- Holds stator, front bearing and shaft seal of a motor built onto a robot's reducer. Axial room is scarce.
- Datum: the face on the reducer, positive to the rear.
- Reducer: 50 bore, 4.5 deep; four M5 on a 104 circle; its flange is 92 square. An O-ring, 78 × 1.5, seals the joint against grease.
- Stator: iron 75.94 across, from 12 to 42, with a 4 mm groove along it. End turns 70 outside, 50 inside, 6 long at each end; they need 2 mm of air round them and 3 ahead.
- Bearing 24 × 5, from 3 to 8. Shaft seal 22 × 5, just ahead of it.
- End shield: face at 54, 76 spigot, four M3 on an 83 circle.
- Torque: 7.2 Nm peak. No fan; the winding may reach 120 °C.
- 360 needed each year.

Heat leaves this motor mainly through its shell, and rotor and stator must run true. So the housing is turned from 6061, which conducts well, with the seats of stator, bearing and seal bored in one chucking.

The stator is bonded into a 76 mm bore against a 1 mm shoulder. Glue alone should not hold the torque at 120 °C, so a 4 mm pin through the wall stands in the stator's groove and takes 7.2 / 0.038 = 190 N. The wall is 7 mm, enough for the end shield's M3 threads.

To save length, the bearing sits in a 32 mm hub inside the end turns, and the seal in the nose that centres the housing on the reducer. The room for the end turns is 74 mm across and leaves a 3 mm web in front. The O-ring's groove starts at 78 mm, outside that room, so it doesn't thin the web.

The model, in CadQuery:

```python
"""Motor housing. Its face on the reducer, the datum, lies at z = 122; z points to the rear."""

import math
import cadquery as cq

EDGE = 0.5  # lead-in on bores and spigots, and the break on edges that a hand meets
SLIP = 0.03
PITCH = {3: 0.5, 4: 0.7, 5: 0.8, 6: 1.0, 8: 1.25, 10: 1.5, 12: 1.5}
CORE = {3: 2.5, 4: 3.3, 5: 4.2, 6: 5.0, 8: 6.8, 10: 8.5, 12: 10.5}
CLEAR = {3: 3.4, 4: 4.5, 5: 5.5, 6: 6.6, 8: 9.0, 10: 11.0, 12: 14.0}


def polar(r, angle):
    return (r * math.cos(math.radians(angle)), r * math.sin(math.radians(angle)))


def circle_of(count, across, first=0):
    return [polar(across / 2, first + 360 * k / count) for k in range(count)]


REDUCER_FLANGE_D = 118
MOTOR_Z, MOTOR_FLANGE, MOTOR_SQUARE, MOTOR_PILOT, MOTOR_D = 122, 8, 92, 50, 90
MOTOR_SCREWS, MOTOR_PILOT_L = circle_of(4, 104, 45), 4
STATOR_D = 76
STACK_Z = 134
STACK = 30
STATOR_PIN = (4, 8)
WINDING, WINDING_D, AIR, AIR_ROUND = 6, 70, 3, 2  # the end turns keep this much air to all metal, ahead of them and round them
MOTOR_BEARING = (15, 17.9, 24, 5)  # 6802-2RS: bore, inner ring, outside, width
FRONT_FACE_Z, REAR_FACE_Z = STACK_Z - WINDING - AIR, STACK_Z + STACK + WINDING + AIR
FRONT_BEARING_Z = FRONT_FACE_Z
BEARING_HUB_D, FRONT_HUB_Z, WINDING_ROOM_D = 32, FRONT_BEARING_Z + MOTOR_BEARING[3], WINDING_D + 2 * AIR_ROUND  # both bearings sit in hubs inside the end turns
INPUT_SEAL_D = 22
INPUT_SEAL_W = 5
NOSE_LIP_D = 18
INPUT_SEAL_Z = FRONT_BEARING_Z - INPUT_SEAL_W - 0.5
O_RING_BORE = 78
O_RING_GROOVE_W = 2.5
O_RING_DEPTH = 1.15
SHIELD_Z = REAR_FACE_Z + 3
SHIELD_SCREWS = circle_of(4, 83, 45)
SHIELD_THREAD = 8
CAP_END = 209


def turned(points):
    """A body of revolution through (radius, z)."""
    return cq.Workplane("XZ").polyline(points).close().revolve(360, (0, 0, 0), (0, 1, 0))


def ring(inner, outer, z0, z1):
    return cq.Workplane("XY", origin=(0, 0, z0)).circle(outer / 2).circle(inner / 2).extrude(z1 - z0)


def tapped(d, depth):
    """A blind thread, with its core hole two pitches deeper."""
    core, end = CORE[d] / 2, depth + 2 * PITCH[d]
    return turned([
        (0, 0), (d / 2, 0), (d / 2, -depth), (core, -depth), (core, -end),
        (0, -end - core * math.tan(math.radians(20))),
    ])


def housing_blank():
    front = MOTOR_Z - MOTOR_PILOT_L
    pilot = (MOTOR_PILOT - SLIP) / 2
    bearing, seal = MOTOR_BEARING[2] / 2, INPUT_SEAL_D / 2
    return turned([
        (NOSE_LIP_D / 2, front),
        (pilot - EDGE, front),
        (pilot, front + EDGE),
        (pilot, MOTOR_Z),
        (REDUCER_FLANGE_D / 2, MOTOR_Z),
        (REDUCER_FLANGE_D / 2, MOTOR_Z + MOTOR_FLANGE),
        (MOTOR_D / 2, MOTOR_Z + MOTOR_FLANGE),
        (MOTOR_D / 2, SHIELD_Z - EDGE),
        (MOTOR_D / 2 - EDGE, SHIELD_Z),
        (STATOR_D / 2 + EDGE, SHIELD_Z),
        (STATOR_D / 2, SHIELD_Z - EDGE),
        (STATOR_D / 2, STACK_Z),
        (WINDING_ROOM_D / 2, STACK_Z),
        (WINDING_ROOM_D / 2, FRONT_HUB_Z),
        (bearing + EDGE, FRONT_HUB_Z),
        (bearing, FRONT_HUB_Z - EDGE),
        (bearing, FRONT_BEARING_Z),
        (seal + 0.3, FRONT_BEARING_Z),
        (seal, FRONT_BEARING_Z - 0.3),
        (seal, INPUT_SEAL_Z),
        (NOSE_LIP_D / 2, INPUT_SEAL_Z),
    ])


stator_pin_seat = (
    cq.Workplane("YZ", origin=(MOTOR_D / 2, 0, STACK_Z + STACK / 2))
    .circle(STATOR_PIN[0] / 2)
    .extrude(-(MOTOR_D - WINDING_ROOM_D) / 2)
)
motor_screw_holes = (
    cq.Workplane("XY", origin=(0, 0, MOTOR_Z + MOTOR_FLANGE))
    .pushPoints(MOTOR_SCREWS)
    .circle(CLEAR[5] / 2)
    .extrude(-MOTOR_FLANGE)
)
shield_thread = tapped(3, SHIELD_THREAD).val()
shield_screw_holes = (
    cq.Workplane("XY", origin=(0, 0, SHIELD_Z))
    .pushPoints(SHIELD_SCREWS)
    .eachpoint(lambda loc: shield_thread.moved(loc), useLocalCoordinates=True)
)

result = (
    housing_blank()
    .intersect(cq.Workplane("XY").box(MOTOR_SQUARE, MOTOR_SQUARE, 2 * CAP_END))
    .cut(ring(BEARING_HUB_D, WINDING_ROOM_D, FRONT_FACE_Z, FRONT_HUB_Z))
    .cut(ring(O_RING_BORE, O_RING_BORE + 2 * O_RING_GROOVE_W, MOTOR_Z, MOTOR_Z + O_RING_DEPTH))
    .cut(stator_pin_seat)
    .cut(motor_screw_holes)
    .cut(shield_screw_holes)
)
```
